On a fixed 1.5 mm steel pin in a small greased gearbox, one piece has to take the drive from a motor pinion and pass it on more slowly. With heights in mm from the gearbox's inner face, the motor pinion (9 teeth, module 0.5, 20°, shifted out 0.4 module) runs 8 ahead of the pin from 2.1 to 7.3, and the next wheel (34 teeth, shifted in 0.4) runs 11.25 behind it from 5.15 to 7.45. A boss ends below at 2.5 and another gear begins at 7.95; the piece turns at 3,760 rpm with up to 0.0055 N m, and 6,000 are needed a year.

The centre distances settle the teeth. At module 0.5, 8 mm means 32 teeth in the pair, so the wheel has 23; 11.25 mm means 45, so the pinion has 11.

Both are moulded in one piece of acetal, which runs on a steel pin with little friction. The tooth load is only 0.0055 / 0.00275 = 2 N.

An 11-tooth pinion would be undercut, so its profile is shifted out by 0.4 module; (17 − 11) / 17 = 0.35 is the least that avoids it. The 23-tooth wheel is shifted in by the same 0.4 as its mate is shifted out, which keeps the centre distance.

The piece runs from 2.6 to 7.85 and so has 0.1 of play at each end. Its wheel is 2.1 thick, and its pinion reaches past both faces of the next wheel. The bore is 1.6, with a lead-in at the top.

The model, in CadQuery:

```python
"""First gear. z = 0 is its underside, 2.6 above the gearbox's inner face; x points rearward from the pin's axis."""

import math
import cadquery as cq

MODULE, PRESSURE_ANGLE, BACKLASH, DEDENDUM, ROOT_FLARE = 0.5, 20, 0.13, 1.35, 0.1
STAGES = [(9, 23, 0.4), (11, 34, 0.4), (14, 31, 0.25), (12, 33, 0.3)]  # pinion, wheel, profile shift
TOWARD = (0, 0, 180, 0)  # the way from each pinion to its wheel
RUN_PLAY = 0.1
LEAD_IN = 0.3
FIRST_Z = (2.6, 4.7, 7.85)
PIN_D = 1.5


def polar(r, degrees):
    return r * math.cos(math.radians(degrees)), r * math.sin(math.radians(degrees))


def teeth(count, shift, phase):
    """Involute outline with a tooth at the angle phase; pinions under 12 teeth have shortened tips, and the wheels' teeth widen at the root."""
    angle, pitch = math.radians(PRESSURE_ANGLE), MODULE * count / 2
    base, root = pitch * math.cos(angle), pitch - MODULE * (DEDENDUM - shift)
    tip = pitch + MODULE * ((0.9 if count < 12 else 1) + shift)
    middle = (base + tip) / 2
    thick = MODULE * (math.pi / 2 + 2 * shift * math.tan(angle)) - BACKLASH / 2
    involute = lambda a: math.tan(a) - a
    half = lambda r: math.degrees(thick / (2 * pitch) + involute(angle) - involute(math.acos(base / r)))
    foot = half(base) + (math.degrees(ROOT_FLARE / root) if shift < 0 else 0)
    step = 360 / count
    outline = cq.Workplane("XY").moveTo(*polar(root, phase - foot))
    for k in range(count):
        at = phase + k * step
        outline = (
            outline.lineTo(*polar(base, at - half(base)))
            .threePointArc(polar(middle, at - half(middle)), polar(tip, at - half(tip)))
            .threePointArc(polar(tip, at), polar(tip, at + half(tip)))
            .threePointArc(polar(middle, at + half(middle)), polar(base, at + half(base)))
            .lineTo(*polar(root, at + foot))
            .threePointArc(polar(root, at + step / 2), polar(root, at + step - foot))
        )
    return outline.close()


def driven_teeth(stage):
    _, count, shift = STAGES[stage]
    return teeth(count, -shift, TOWARD[stage] + 180 + 180 / count)


def driving_teeth(stage):
    count, _, shift = STAGES[stage]
    return teeth(count, shift, TOWARD[stage])


stage = 0
levels = FIRST_Z

height, bore = levels[2] - levels[0], PIN_D + RUN_PLAY
gear = (
    driven_teeth(stage)
    .extrude(levels[1] - levels[0])
    .union(driving_teeth(stage + 1).extrude(height))
)
gear = gear.faces(">Z").workplane(origin=(0, 0, height)).cskHole(bore, bore + 2 * LEAD_IN, 90)

result = gear
```
